A lithium battery flies just below a hydrogen cylinder. If it fails, flame and gas must go down through the belly and not into the hull. Design the enclosure that stands between them; 60 a year.

Datum: centre of the belly opening, on the hull's outer face, z up. A nylon frame round the opening, 164.2 x 63.2 mm inside, stands from z = 1.5 to 7.5, and the enclosure fits into it. A slotted hatch closes the bottom at z = 0.

The battery is 135 x 60 x 43 mm, centred at x = 13. Foam pads 5 mm thick on the hatch press it upward and should be squeezed to about 3.6 mm. A 0.4 mm mica lining covers the whole inside and closes any corner gaps. At x = −61 a power socket, 10 x 21 mm, hangs through the top, held by two M3 screws 32 mm apart across the box. Nothing may rise above z = 55.

The enclosure is a roof with four walls and no floor, so the only way out for a failing pack is the hatch, as long as a steel cap keeps the socket's opening in the roof shut. Plastic would melt. Aluminium sheet behind the mica should hold its shape while the gas escapes, which is still to be tested, and 0.5 mm keeps the box to about 41 g.

It is one flat laser-cut blank with four walls folded down, in 5052-H32 because that bends on a 0.5 mm inside radius without cracking. The walls stop 1.5 mm short of each corner so the bends don't collide; the lining shuts those gaps, so no welding is needed.

Outside it measures 164 x 63 mm, which leaves 0.1 mm all round for adhesive in the frame. The height of 47.5 mm follows from the stack: 3.6 mm of squeezed foam, 43 mm of battery, 0.4 mm of mica and 0.5 mm of roof.

The roof has a 10.6 x 21.6 mm opening for the socket, with two 3.4 mm screw holes beside it.

The socket alone can't keep that opening shut. It is nylon and melts at about 220 °C, which would leave a hole of up to 229 mm² for flame to enter the hull under the cylinder. So a 0.5 mm steel cap, lined with 0.4 mm mica, covers the socket's 5 mm flange with 0.2 mm of play and reaches z = 53.6. Two 3 mm steel blind rivets hold it, through 3.2 mm holes in the roof at x = −61 and y = ±26. That is 5 mm from the cap's side, so a riveter's nose fits.

The cap is a separate piece of about 6 g, to be made with each box. The two 5 mm leads and the 2 mm one leave its top through close holes, with fire-stop sealant packed round them, no higher than z = 55. Each wears a glass-fibre sleeve there, or the steel's edges could chafe through the insulation and short the battery. The lining's designer is asked for the same two rivet holes; a steel washer under each rivet's tail spares the mica. The fire test must include the cap.

The part in build123d (millimetres):

```python
"""Battery box. A roof with four walls, between the battery and everything that holds hydrogen."""

from build123d import *

SHROUD_T = 1
SHROUD_R = 1
BOX = (164, 63, 47.5)
BOX_T = 0.5
BOX_R = 0.5
PACK_SOCKET = (10, 21, 12)
PACK_SOCKET_X = -61
PACK_SCREWS = 32
CLEAR_3 = 3.4
CAP_RIVETS = 52  # they hold a steel cap over the socket, which would melt and let flame through
RIVET_HOLE = 3.2
BOX_LAP = BOX_R + BOX_T + 0.5  # each wall ends so far short of a corner


def pack_socket_holes():
    with BuildSketch() as holes:
        with Locations((PACK_SOCKET_X, 0)):
            RectangleRounded(PACK_SOCKET[0] + 0.6, PACK_SOCKET[1] + 0.6, 1)
            with GridLocations(0, PACK_SCREWS, 1, 2):
                Circle(CLEAR_3 / 2)
            with GridLocations(0, CAP_RIVETS, 1, 2):
                Circle(RIVET_HOLE / 2)
    return holes.sketch


def bent_strip(plane, *middle, thick=SHROUD_T, radius=SHROUD_R):
    """The section of a bent sheet, from its middle line."""
    with BuildSketch(plane) as strip:
        with BuildLine():
            FilletPolyline(*middle, radius=radius + thick / 2)
        trace(line_width=thick)
    return strip.sketch


wide, long, high = BOX
x, y, roof = (wide - BOX_T) / 2, (long - BOX_T) / 2, high - BOX_T / 2
sides, ends = (bent_strip(plane, (-half, 0), (-half, roof), (half, roof), (half, 0), thick=BOX_T, radius=BOX_R) for plane, half in ((Plane.YZ, y), (Plane.XZ, x)))
with BuildPart() as box:
    extrude(sides, wide / 2 - BOX_LAP, both=True)
    extrude(ends, long / 2 - BOX_LAP, both=True)
    extrude(pack_socket_holes(), high, mode=Mode.SUBTRACT)

result = box.part
```
